We need the lower plate of a three-arm drone frame. It closes the sandwich around three 15 mm square arms and carries the load underneath.

Measure from the hub centre, x toward the tail, in mm. M3 screws arrive from above at (−42.75, ±74.05), (−37, ±43.7), (60.5, 0) and (85.5, 0). Each pulls 600 N and must find a thread here that stays in place when the screw is out.

Four upright leg sheets, 2.4 thick, pass through, centred on x −19.6 and 7.8, from |y| 43 to 63. Posts of 6 mm diameter pass freely at (−53.5, ±37) and (22.5, ±37). Tray posts with M3 threads hang at (−33, ±29) and (70, ±29), each pulled down by 5.2 N. Two 15 mm battery straps need a way through near the hub.

It is used on damp grass, and every gram counts. Yearly number: 2,000.

Sheet too thin to tap has to hold six threads, so each screw position gets a 4.2 mm hole for a knurled broaching nut. The nut is pressed in from the outer face, and the screw pulls it tighter into the sheet.

The material is 2.4 mm FR4, drilled and routed. It is light, takes damp grass and needs no tool of its own.

The leg slots are 2.7 × 20.3 mm, 0.3 mm over the leg both ways, with relieved corners so that square necks seat. The windows do two jobs: they save weight, and two on each side let the 6 mm posts through with about 2 mm to spare. A 64 × 41 mm oval opens the middle. Beside it, two 24 × 5 mm slots take the straps, one lying on the other. The tray posts need only plain 3.2 mm holes, since their screws come from the inner face.

The model, in FreeCAD:

```python
"""Belly plate, drawn lying on its back: +z points to the ground in flight, and z = 0 is the inner face, against the arms."""

import math
import FreeCAD as App
import Part
from FreeCAD import Vector

THREAD = 3
SCREW_HOLE = 3.2
BOLT_HEAD_H = 3
WASHER_FREE, WASHER_PRESSED = 0.85, 0.1  # pressed so far, it clamps with 600 N
NUT_SHANK_D = 4.2
TUBE = 15
ARM_HEEL = 34
TAIL_BOLT_PITCH = 25
PIVOT_RADIUS, PIVOT_ANGLE = 85.5, 120
OPEN_ANGLE = 118  # front arm to tail arm, in flight
LOCK_ALONG = 29.5  # the lock screw stands in the way of the heel's front side
LOCK_PLAY, STOP_PLAY = 0.15, 0.05
STOP_FLAT = 1.5  # along the heel's rear corner, which lies flat on the front leg plate
SHEET = 2.4  # stock glass-epoxy sheet
WASHER_H = WASHER_FREE - WASHER_PRESSED
MAIN_Z = BOLT_HEAD_H + WASHER_H
ARM_Z = MAIN_Z + SHEET
TAB_PLAY = 0.3  # of a leg's tongue in its slot, both ways
CORNER = 1.3  # sharp window corners keep the router's radius
SPACER_LENGTH = 25
TRAY_POST_X, TRAY_POST_Y = (-33, 70), 29
WING = [(-76, 79, 90), (-69, 103, 2), (-52, 103, 3), (-29, 82, 55)]
BELLY_OUTLINE = [(-79, 5, 6), (-88, 18, 25), (-114, 30.5, 1.5), (-95, 48, 60), *WING, (20, 71, 130), (80, 30, 120), (100, 7, 3)]
BELLY_WINDOWS = {
    "wing tip": [(-68, 82, 5), (-63.5, 100, 3), (-53, 100, 3), (-32.5, 82, CORNER)],
    "shoulder": [(-98, 35.5, 2.5), (-70, 37, 30), (-53, 53, 20), (-52, 68, 5), (-76, 68, 6), (-85, 52, 60)],
    "horn": [(-98, 31, CORNER), (-62, 31.5, 3), (-63, 23, 4), (-80, 18, 6)],
    "chest": [(-74, 3, 2), (-79, 14, 2), (-69, 14, 5), (-57, 3, CORNER)],
    "front post": [(-59, 42, 4), (-48, 42, 6), (-36, 18, 20), (-35, 4, 4), (-48, 5, 8), (-58, 26, 25)],
    "hip": [(-11, 39.5, 2), (-11, 65.5, 2), (3, 65.5, 2), (3, 39.5, 6)],
    "rear post": [(17.5, 29, 4), (17.5, 59, 3), (33, 51, 30), (52.5, 34.5, 2), (31, 19, 2)],
}
BELLY_OVAL_X, BELLY_OVAL = -1, (64, 41)
TAIL_OVAL_X, TAIL_OVAL = 42.5, (37, 14)
STRAP_SLOT_Y, STRAP_SLOT = 25.5, (24, 5)
NECK_IN, NECK_OUT = 43, 63
RELIEF = 2  # at the inside corners of neck, tab and their slots
SIDES = (1, -1)
X_AXIS, Z_AXIS = Vector(1, 0, 0), Vector(0, 0, 1)


def both_sides(points):
    return [(x, side * y) for side in SIDES for x, y in points]


def arm_place(side):
    """Pivot and heading of an arm: side 1 is the far one, -1 the near one, which is rolled over, 0 the tail."""
    heading = App.Rotation(Z_AXIS, side * (OPEN_ANGLE - PIVOT_ANGLE)) * App.Rotation(X_AXIS, 180 if side < 0 else 0)
    turn = App.Placement(Vector(), App.Rotation(Z_AXIS, side * PIVOT_ANGLE))
    return turn * App.Placement(Vector(PIVOT_RADIUS, 0, ARM_Z + TUBE / 2), heading)


def on_arm(side, along, across=0):
    point = arm_place(side).multVec(Vector(along, across, 0))
    return point.x, point.y


STOP_FACE = [(STOP_FLAT - ARM_HEEL, -TUBE / 2), (-ARM_HEEL, STOP_FLAT * math.tan(math.radians(OPEN_ANGLE - 90)) - TUBE / 2)]
PIVOTS = [on_arm(side, 0) for side in SIDES]
TAIL_BOLTS = [on_arm(0, 0), on_arm(0, -TAIL_BOLT_PITCH)]
LOCKS = [on_arm(side, -LOCK_ALONG, (TUBE + THREAD) / 2 + LOCK_PLAY) for side in SIDES]
ARM_BOLTS = PIVOTS + TAIL_BOLTS
NUTS = ARM_BOLTS + LOCKS
LEG_FRONT = round(on_arm(1, *STOP_FACE[0])[0] + STOP_PLAY, 1)  # the front leg plate stops the open arm's heel
LEG_X = LEG_FRONT + SHEET + SPACER_LENGTH / 2
LEG_PLATE_X = [LEG_X - (SPACER_LENGTH + SHEET) / 2, LEG_X + (SPACER_LENGTH + SHEET) / 2]
TRAY_POSTS = both_sides([(x, TRAY_POST_Y) for x in TRAY_POST_X])


def joined(arcs):
    """A face inside three-point arcs, with a straight line from each arc to the next."""
    edges = []
    for arc, following in zip(arcs, arcs[1:] + arcs[:1]):
        edges += [Part.Arc(*arc).toShape(), Part.makeLine(arc[2], following[0])]
    return Part.Face(Part.Wire(edges))


def rounded(corners):
    """A polygon with its own radius at each corner."""
    arcs = []
    for i, (x, y, radius) in enumerate(corners):
        corner = Vector(x, y, 0)
        before = (Vector(*corners[i - 1][:2], 0) - corner).normalize()
        after = (Vector(*corners[(i + 1) % len(corners)][:2], 0) - corner).normalize()
        half = before.getAngle(after) / 2
        setback = radius / math.tan(half)
        middle = (before + after).normalize() * (radius / math.sin(half) - radius)
        arcs.append((corner + before * setback, corner + middle, corner + after * setback))
    return joined(arcs)


def mirrored(corners):
    return [(x, -y, radius) for x, y, radius in reversed(corners)]


def oval(length, width):
    """A four-centre oval, longer along x."""
    a, b = length / 2, width / 2
    diagonal = math.hypot(a, b)
    end = diagonal * (diagonal - a + b) / (2 * a)
    flank = diagonal * (diagonal + a - b) / (2 * b)
    reach = end / (flank - end)
    x, y = (a - end) * (1 + reach), (flank - b) * reach
    edges = []
    for side in SIDES:
        edges.append(Part.Arc(Vector(side * x, -y, 0), Vector(side * a, 0, 0), Vector(side * x, y, 0)).toShape())
        edges.append(Part.Arc(Vector(-x, side * y, 0), Vector(0, side * b, 0), Vector(x, side * y, 0)).toShape())
    return Part.Face(Part.Wire(edges))


def strap_slot(x, y):
    a, b = STRAP_SLOT[0] / 2, STRAP_SLOT[1] / 2
    return rounded([(x - a, y - b, CORNER), (x + a, y - b, CORNER), (x + a, y + b, CORNER), (x - a, y + b, CORNER)])


def leg_slots(inner, outer):
    """Four slots with relieved corners, for tongues that reach from inner to outer."""
    width, length = SHEET + TAB_PLAY, outer - inner + TAB_PLAY
    a, b, bulge = width / 2, length / 2, width / 2 + RELIEF / 2
    slot = joined([
        (Vector(a, -b, 0), Vector(bulge, RELIEF / 2 - b, 0), Vector(a, RELIEF - b, 0)),
        (Vector(a, b - RELIEF, 0), Vector(bulge, b - RELIEF / 2, 0), Vector(a, b, 0)),
        (Vector(-a, b, 0), Vector(-bulge, b - RELIEF / 2, 0), Vector(-a, b - RELIEF, 0)),
        (Vector(-a, RELIEF - b, 0), Vector(-bulge, RELIEF / 2 - b, 0), Vector(-a, -b, 0)),
    ])
    return [slot.translated(Vector(x, y, 0)) for x, y in both_sides([(x, (inner + outer) / 2) for x in LEG_PLATE_X])]


openings = []
for window in BELLY_WINDOWS.values():
    openings += [rounded(window), rounded(mirrored(window))]
openings.append(oval(*BELLY_OVAL).translated(Vector(BELLY_OVAL_X, 0, 0)))
openings.append(oval(*TAIL_OVAL).rotated(Vector(), Z_AXIS, 90).translated(Vector(TAIL_OVAL_X, 0, 0)))
openings += [strap_slot(x, y) for x, y in both_sides([(BELLY_OVAL_X, STRAP_SLOT_Y)])]
openings += leg_slots(NECK_IN, NECK_OUT)

cutters = [opening.extrude(Vector(0, 0, SHEET)) for opening in openings]
cutters += [Part.makeCylinder(NUT_SHANK_D / 2, SHEET, Vector(x, y, 0)) for x, y in NUTS]
cutters += [Part.makeCylinder(SCREW_HOLE / 2, SHEET, Vector(x, y, 0)) for x, y in TRAY_POSTS]

plate = rounded(BELLY_OUTLINE + mirrored(BELLY_OUTLINE)).extrude(Vector(0, 0, SHEET))
result = plate.cut(cutters)
Part.show(result)
```
